- The fixed rubbing face of a spring brake on a servo motor. It lies on a soft aluminium seat that must not wear.
- Seat: flat, 88 mm across, inside a shallow well. Four M4 screws on a 76 mm circle at 45° clamp the plate through 7 mm sleeves.
- Disc: linings from 48 to 60 mm across press on it with 474 N; the brake's torque is 9 N·m over two faces. The disc's metal core, 32 mm across, is flush with the linings and must not rub.
- A toothed hub of 27 mm turns inside the plate.
- The heads of two release bolts pass 4 mm behind the seat.
- Dry, with lining dust. 3,000 a year.

The plate only has to be a hard, flat face that spares the aluminium. The seat backs it under the whole lining, so it does not bend and 2 mm of mild steel is enough. That also leaves 2 mm to the release bolts' heads.

The pressure is mild: 474 N on 1,018 mm² of lining is 0.47 MPa. This face takes half the torque, 4.5 N·m.

A flat ring with four holes is quickest by laser, with no tool to pay for. The outside is 86 mm, 1 mm clear of the seat's edge all round. The 34 mm bore clears the disc's core by 1 mm and the hub by 3.5.

The screw holes are 4.5 mm, so the 7 mm sleeves still bear on steel round them.

CAD program (FreeCAD, mm):

```python
"""Friction plate."""

import math

import FreeCAD as App
import Part
from FreeCAD import Vector

CLEARANCE = {3: 3.4, 4: 4.5, 5: 5.5, 6: 6.6, 8: 9}
FRICTION_T = 2
BRAKE_D = 86
FRICTION_BORE = 34
BRAKE_PCD = 76
BRAKE_ANGLES = (45, 135, 225, 315)
BRAKE_SCREW = 4


def polar(diameter, angles):
    return [(diameter / 2 * math.cos(math.radians(a)), diameter / 2 * math.sin(math.radians(a))) for a in angles]


BRAKE_SCREWS = polar(BRAKE_PCD, BRAKE_ANGLES)

plate = Part.makeCylinder(BRAKE_D / 2, FRICTION_T)
plate = plate.cut(Part.makeCylinder(FRICTION_BORE / 2, FRICTION_T))
for x, y in BRAKE_SCREWS:
    plate = plate.cut(Part.makeCylinder(CLEARANCE[BRAKE_SCREW] / 2, FRICTION_T, Vector(x, y, 0)))

result = plate
Part.show(result)
```
